The front wheels of a pallet wrapper hang from a steel yoke that swivels under the deck. Design the upright pin that joins yoke to deck; 1,500 are needed a year. Measure heights from the deck's top face.

- The yoke's top plate is mild steel, 12.7 mm thick, with a 26.3 mm hole. Its upper face lies at -64 mm. The joint must never work loose.
- Two 6205 bearings with 25 mm bores stand from -6 to 9 mm and from 49 to 64 mm, with a spacer between their inner rings. An inner ring is 33.6 mm outside.
- A 3 mm washer and an M20 x 1.5 lock nut, 24 mm high, clamp the rings from above.
- If the steering runs onto its stop, an estimated 4.7 kN acts sideways at -92 mm.

The stop blow decides the pin. It acts about 93 mm below the middle of the lower bearing, so the 25 mm journal sees 4,700 x 93 = 437 N m. With a section modulus of 1,534 mm³ that is 285 MPa. S235 would yield; S355 holds and still welds well to the yoke.

The pin is turned from bar in one piece. A 32 mm collar fills the space between yoke and bearing. It stands on the plate below, and above it touches only the bearing's inner ring. Under the collar a 26 mm spigot passes through the plate and stands 4 mm proud for a weld underneath.

The journal runs at 25 mm through both bearings and stops just short of the upper ring's face, so the washer clamps the ring and not the pin. A relief of 18 mm diameter ends the M20 x 1.5 thread, which is long enough for washer and full lock nut.

The corner between journal and collar has a smooth 0.8 mm radius, which clears the 1 mm corner of the bearing's ring. The stop blow puts 4,700 x 86 = 404 N m on it, or 263 MPa before the notch is counted, and in a sharp corner repeated blows could start a crack. Even with the radius, the notch raises the stress about 2.3 times, to some 600 MPa. A full blow therefore yields the skin of the corner, though not the section behind it. How many such blows the pin stands is open, and a test on the steering stop must show it.

The part in CadQuery (millimetres):

```python
"""Kingpin."""

import cadquery as cq

T13 = 12.7
DECK_Z = 300
HOUSING_Z = (-6, 64)  # two 6205 bearings
YOKE_TOP = 236


def spindle_end(hub=0):
    """From the collar's top edge: the journal through both bearings, then the M20 x 1.5 thread. hub, 0 here, would lengthen the journal."""
    z0, z1 = HOUSING_Z[0], HOUSING_Z[1] + hub
    return [(16, z0), (12.5, z0), (12.5, z1 - 1.5), (12, z1 - 1), (9, z1 - 1), (9, z1 + 2.15), (10, z1 + 2.15), (10, z1 + 29), (9, z1 + 30), (0, z1 + 30)]


foot = YOKE_TOP - DECK_Z
pin = (
    cq.Workplane("XZ")
    .polyline([(0, foot - T13 - 4), (12.5, foot - T13 - 4), (13, foot - T13 - 3.5), (13, foot), (16, foot), *spindle_end()])
    .close()
    .revolve(360, (0, 0), (0, 1))
)

# a radius that clears the bearing ring's corner
journal_root = cq.selectors.BoxSelector(
    (-13, -13, HOUSING_Z[0] - 0.1), (13, 13, HOUSING_Z[0] + 0.1), boundingbox=True
)
pin = pin.edges(journal_root).fillet(0.8)

result = pin
```
